Four suction cups on a panel lifter share one vacuum supply. This part splits it, and is also a link in the column that carries the 75 kg panel.

- Four M10 bolts on a 90 mm circle, at 0°, 90°, 180° and 270°, pass through it. They clamp it between four 16 mm tubular posts above and a flat plate below.
- A vacuum filter screws in from above, on the centre: G1/4, 9 mm of thread.
- A release valve screws in from below, on the centre: G1/4, 9 mm of thread, through a 34 mm hole in the plate.
- Four hose fittings, G1/4 with 9 mm of thread, leave sideways, one toward each cup, between the bolts.
- Vacuum down to -85 kPa, no leaks. All six threads are set with thread sealant.

Yearly need: 120.

A round aluminium block does both jobs: it spaces the bolted stack and holds the air ways, with no separate pipework to leak. It is turned from 6061 to 116 mm across and 30 mm thick, and the holes are drilled in a jig.

One G1/4 thread runs right through the centre and serves the filter above and the valve below. Each uses 9 mm, which leaves 12 mm between them. The four galleries, 6 mm wide, enter there at mid-height, so neither fitting covers them.

The side ports sit at 45° between the 11 mm bolt holes and are tapped 12 mm deep. The rim is round and falls away by 0.6 mm under a fitting's 17 mm hexagon, so a washer wouldn't seal there; the sealant in the thread does. The diameter leaves 7.5 mm of metal outside the bolt holes. The flat faces are wide enough to seat all four posts fully.

The model, in build123d:

```python
"""Manifold."""

import math
from build123d import *

def polar(length, angle):
    return Vector(length * math.cos(math.radians(angle)), length * math.sin(math.radians(angle)))


G14, G12 = 13.157, 20.955  # ISO 228 pipe threads G1/4, G1/2
PITCH = {4: 0.7, 5: 0.8, 6: 1, 8: 1.25, 10: 1.5, 12: 1.75, 16: 2, 20: 2.5, 24: 3, G14: 1.337, G12: 1.814}
CORE = {4: 3.3, 5: 4.2, 6: 5, 8: 6.8, 10: 8.5, 12: 10.2, 16: 14, 20: 17.5, 24: 21, G14: 11.8, G12: 19.1}
CLEAR = {4: 4.5, 5: 5.5, 6: 6.6, 8: 9, 10: 11, 12: 13.5, 16: 17.5}
LEAD = 0.5  # lead-in chamfer
TOOL_PCD = 90
MANIFOLD_D, MANIFOLD_H, GALLERY_D = 116, 30, 6


def half_section(outside, inside=None, start=0, lead=LEAD):
    """Half section of a turned piece. outside, inside: steps (diameter, length) along z; every outer corner gets a lead-in."""
    def run(steps):
        z, points = start, []
        for d, length in steps:
            points += [Vector(d / 2, z), Vector(d / 2, z := z + length)]
        return points
    rim = run(outside)
    corners = rim + (run(inside) if inside else [Vector(0, start), Vector(0, rim[-1].Y)])[::-1]
    points = []
    for before, at, after in zip(corners[-1:] + corners, corners, corners[1:] + corners[:1]):
        back, on = before - at, after - at
        size = round(min(lead, 0.4 * back.length, 0.4 * on.length), 2)
        points += [at + back.normalized() * size, at + on.normalized() * size] if at.X and size > 0.05 and on.cross(back).Z > 0 else [at]
    with BuildSketch(Plane.XZ) as section:
        Polygon(*points, align=None)
    return section.sketch


def outline(*points, plane=Plane.XZ):
    with BuildSketch(plane) as section:
        Polygon(*points, align=None)
    return section.sketch


def drill_point(d):
    return d / 2 / math.tan(math.radians(59))


class Drilled(BasePartObject):
    """Blind hole into the face at the current location, ending in the drill's point."""

    def __init__(self, d, depth):
        hole = outline((0, 0), (0, -depth - drill_point(d)), (d / 2, -depth), (d / 2, 0))
        super().__init__(Solid.revolve(hole.face(), 360, Axis.Z), mode=Mode.SUBTRACT)


class Tapped(BasePartObject):
    """Blind thread; its tap drill goes two pitches deeper."""

    def __init__(self, d, depth, pitch=None):
        core, floor = d - pitch if pitch else CORE[d], depth + round(2 * (pitch or PITCH[d]), 1)
        hole = outline((0, 0), (0, -floor - drill_point(core)), (core / 2, -floor), (core / 2, -depth), (d / 2, -depth), (d / 2, 0))
        super().__init__(Solid.revolve(hole.face(), 360, Axis.Z), mode=Mode.SUBTRACT)


def facing(x, y, z, way):
    """A place on a face that looks along way."""
    return Location(Plane((x, y, z), z_dir=way))


def circle_of(pcd, count=4, first=45):
    return [polar(pcd / 2, first + 360 * k / count) for k in range(count)]


with BuildPart() as part:
    revolve(half_section([(MANIFOLD_D, MANIFOLD_H)], lead=1), Axis.Z)
    Hole(G14 / 2)  # filter above, release valve below
    with Locations(*circle_of(TOOL_PCD, first=0)):
        Hole(CLEAR[10] / 2)
    with Locations(*[facing(p.X, p.Y, MANIFOLD_H / 2, p) for p in circle_of(MANIFOLD_D)]):
        Tapped(G14, 12)
        Drilled(GALLERY_D, MANIFOLD_D / 2 - 4)

result = part.part
```
